One short axle is to serve at two pivots of a tumbling machine, 200 a year, and a technician must be able to slide it by hand through an 8 mm ball bearing and into 8 mm hub bores. Distances are from its inner end. At both pivots a hub holds the first 22 mm, with a 3 mm cross pin 5 mm in. At the first pivot, the bearing lies at 43 to 50 mm and a clamp coupling grips from 59 to 68 mm; the axle carries 30 N and up to 2.5 N m. At the second, the bearing lies at 39 to 46 mm, and a pulley's hub begins at 48 mm, with a 3 mm cross pin at 63 mm and room for the axle as far as 68 mm. There a belt pulls with about 60 N, 41 mm beyond the bearing.

Both pivots can share a plain rod 68 mm long, with a 3 mm cross hole 5 mm from each end. It is the same from either end, so it cannot go in the wrong way round. At the coupling the second hole is simply unused.

The belt gives most of the bending: 60 N x 41 mm = 2,460 N mm. On a 7.98 mm rod, with a section modulus of 50 mm³, that is 49 MPa, which C45 steel bears easily even as it reverses each turn.

The diameter is 0.02 mm under the 8 mm bores, so the rod slides in by hand without rattling. Chamfers of 0.5 mm lead it into the bearing. There are no shoulders, which lets the axle float lengthwise in the bearing.

It is turned, cross-drilled in a jig, tumbled to take off the burrs, and blackened against rust.

The model, in build123d:

```python
"""Stub axle. A plain rod, the same from both ends, that slides into hubs and bearing by hand"""

from build123d import *

AXLE_D = 8
LEAD_IN = 0.5
HUB_BOSS_D = 16
STUB_D, STUB_L = AXLE_D - 0.02, 68
PIN_D = 3
PIN_AT = 5
UP = (Align.CENTER, Align.CENTER, Align.MIN)


def cross_hole(z):
    with Locations(Plane.XZ * Pos(0, z)):
        Cylinder(PIN_D / 2, 2 * HUB_BOSS_D, mode=Mode.SUBTRACT)


with BuildPart() as axle:
    Cylinder(STUB_D / 2, STUB_L, align=UP)
    chamfer(axle.edges().filter_by(GeomType.CIRCLE), LEAD_IN)
    cross_hole(PIN_AT)
    cross_hole(STUB_L - PIN_AT)

result = axle.part
```
